A router's cross members are square tubes, 28 x 28 mm inside with 2 mm corner radii. A guide-rod block has to be bolted to each tube's open end, and the thin wall offers no thread. Design the piece inside the tube that takes this bolt.

Sizes from the tube's end face and axis:
- The M6 bolt lies along the tube, 3 mm below the axis, and its end reaches 9 mm into the tube.
- A vertical M6 leg screw crosses the tube on its centreline, 19 mm in, and must pass through.
- The rod block must seat on the tube's end, not on this piece.
- The rod block's load pulls on the bolt with about 300 N, on top of its tightening.
- The joint is never taken apart at this piece.

Volume: 480 a year.

A solid 6061 block, milled to 27.7 mm square, leaves 0.15 mm all round for epoxy. Its 3 mm corners clear the tube's 2 mm radii. At 30 mm long its four sides offer some 3,000 mm² of bond. As the rod block seats on the tube, this bond carries the bolt's tightening as well as the 300 N. At 10 N m, the most for an M6 screw of class 8.8, the bolt pulls with about 8.3 kN (torque / (0.2 x 6 mm)), so 8.6 kN in all is about 2.9 MPa. A structural epoxy on roughened, degreased aluminium shears at some 15 MPa, so it holds, but it must be fully cured before the bolt is tightened. The leg screw passing through it also keeps it from being drawn out.

I set the block 0.5 mm inside the tube, so that the bolt draws the rod block onto the tube's end. The M6 thread is 10.5 mm deep and the bolt fills 8.5 mm of it. Its drilled hole keeps its full diameter to 13.5 mm from the face, and the point of a 118° drill goes 1.5 mm deeper. The 6.6 mm cross hole is centred 18.5 mm from the face and starts at 15.2 mm, so only 0.2 mm of metal stays between them. Should the point break through, the thread loses nothing, but the burr must come off before the leg screw goes in.

CAD program (CadQuery, mm):

```python
"""Tube plug. Its outer face lies on z = 0, 0.5 inside the tube's end; +z points out of the tube and +y up."""

import cadquery as cq

PITCH = {2: 0.4, 3: 0.5, 4: 0.7, 5: 0.8, 6: 1.0, 8: 1.25}
CLEARANCE = {2: 2.4, 3: 3.4, 4: 4.5, 5: 5.5, 6: 6.6, 8: 9}
RAIL_WALL = 5
RAIL_Y = 197
LEG_Y = 173
TUBE_SIDE, TUBE_WALL, TUBE_ROUND, TUBE_Z = 32, 2, 4, 140
TUBE_HALF = RAIL_Y - RAIL_WALL
PLUG_SIDE, PLUG_L, PLUG_SUNK = TUBE_SIDE - 2 * TUBE_WALL - 0.3, 30, 0.5  # sunk, so that the rod block is drawn onto the tube's end
Y_ROD_Z = 118
BLOCK_BOLT = 19

PLUG_BOLT = (0, Y_ROD_Z + BLOCK_BOLT - TUBE_Z, 0)
PLUG_BOLT_SIZE, PLUG_BOLT_TAP = 6, 10.5
PLUG_CROSS = (0, PLUG_SIDE / 2, LEG_Y - TUBE_HALF + PLUG_SUNK)
PLUG_CROSS_SIZE = 6

# Diameter and depth of the hole that the tap follows.
pilot = PLUG_BOLT_SIZE - PITCH[PLUG_BOLT_SIZE]
pilot_depth = PLUG_BOLT_TAP + 3 * PITCH[PLUG_BOLT_SIZE]

plug = (
    cq.Workplane("XY")
    .rect(PLUG_SIDE, PLUG_SIDE)
    .extrude(-PLUG_L)
    .edges("|Z")
    .fillet(TUBE_ROUND - 1)
    .faces(">Z")
    .workplane(origin=PLUG_BOLT)
    .cboreHole(pilot, PLUG_BOLT_SIZE, PLUG_BOLT_TAP, pilot_depth)
    .faces(">Y")
    .workplane(origin=PLUG_CROSS)
    .hole(CLEARANCE[PLUG_CROSS_SIZE])
)

result = plug
```
